- Outer shell of a charging dock that stands against a hospital wall. It hides charger and board, and is wiped daily. Number needed: 200 a year.
- Datum: the dock's middle and the floor; +y toward the wall.
- It stands on a foot plate, top at 7 mm, whose visible outline is 320 × 108 mm with half-round ends. A separate panel closes it at 260 mm.
- Front: a contact panel of 110 × 90 mm, corners R8, comes through, centred 130 mm up.
- Rear: steel tabs inside have their faces at y = 51, with M4 threads at x = ±22, 26 and 200 mm up. A back plate of 156 × 194 mm, centred 113 mm up, is screwed on outside.
- Leads are plugged in from the rear, into sockets 176 mm up.
- A cable gland M12 sits at x = 90, 34 mm up.
- The robot's push, about 270 N at the motors' peak, goes through the steel to the wall. Part of it goes by two wall buffers, whose posts screw into the upper threads from outside, and there it squeezes the back plate and this part's back.

The shell carries no load but the squeeze under the two buffer posts. Even if they took the whole push, 135 N on 24 mm² each would be under 6 MPa, and ABS bears about 40. It bends in one direction only. So it needs no mould: a flat blank of 3 mm gloss ABS, about 750 mm long, is cut on a router with all its openings (a laser would melt the edges and give off hydrogen cyanide) and then bent hot round a former. Its outline follows the foot plate, and its flat back lies on the steel tabs.

The two ends meet at the middle of the back with a 1 mm seam. Outside the window this seam is 103 mm long. The back plate covers 44 mm of it; the other 9 mm below the plate and 50 mm above it face the wall, with the steel tabs behind them. The screws at x = ±22 hold each end to the tabs, so the joint needs no glue.

The rear window is 136 × 150 mm, from 38 to 188 mm up. It opens the sockets to a hand, leaves a 10 mm border at each side for the back plate to lie on, and keeps 12 mm to the screws' centres.

The front opening is 1 mm larger than the contact panel all round, which hides small errors from bending. The gland's hole, 12.2 mm, lies in the flat part of the back.

The model, in OpenSCAD:

```openscad
// Dock case.

$fn = 192;

CLEAR_4 = 4.5;
WALL = 3;
SEAM = 1;
PANEL = [110, 90];
PANEL_Z = 130;
PANEL_CORNER = 8;
DOCK_L = 320;
DOCK_D = 108;
DOCK_H = 260;
DOCK_FOOT_Z = 3;
DOCK_FOOT_T = 4;
DOCK_WINDOW = [136, 150];
DOCK_BACK_Z = 113;
DOCK_SCREW_X = 22;
DOCK_SCREW_Z = [26, 200];
DOCK_GLAND = [90, 34];
DOCK_FLOOR = DOCK_FOOT_Z + DOCK_FOOT_T;
eps = 0.01;

// An upright profile seen from the front: x to the right, y up.
// It cuts through the wall whose outer or inner face, the rear one, is at y.
module front_cut(y = 0, z = 0) {
    translate([0, y + eps, z])
        rotate([90, 0, 0])
            linear_extrude(WALL + 2 * eps)
                children();
}

module slot(length, width) {
    hull()
        for (s = [-1, 1])
            translate([s * (length - width) / 2, 0])
                circle(d = width);
}

module rounded_rectangle(size, r) {
    offset(r = r)
        square([size[0] - 2 * r, size[1] - 2 * r], center = true);
}

module panel_opening() {
    rounded_rectangle([PANEL[0] + 2 * SEAM, PANEL[1] + 2 * SEAM], PANEL_CORNER + SEAM);
}

module case() {
    difference() {
        translate([0, 0, DOCK_FLOOR])
            linear_extrude(DOCK_H - DOCK_FLOOR)
                difference() {
                    slot(DOCK_L, DOCK_D);
                    slot(DOCK_L - 2 * WALL, DOCK_D - 2 * WALL);
                    translate([0, DOCK_D / 2])  // the seam
                        square([SEAM, 4 * WALL], center = true);
                }

        front_cut(-DOCK_D / 2 + WALL, PANEL_Z)
            panel_opening();

        front_cut(DOCK_D / 2) {
            for (z = DOCK_SCREW_Z, s = [1, -1])
                translate([s * DOCK_SCREW_X, z])
                    circle(d = CLEAR_4);
            translate(DOCK_GLAND)
                circle(r = 6.1);
            translate([0, DOCK_BACK_Z])
                rounded_rectangle(DOCK_WINDOW, 6);
        }
    }
}

case();
```
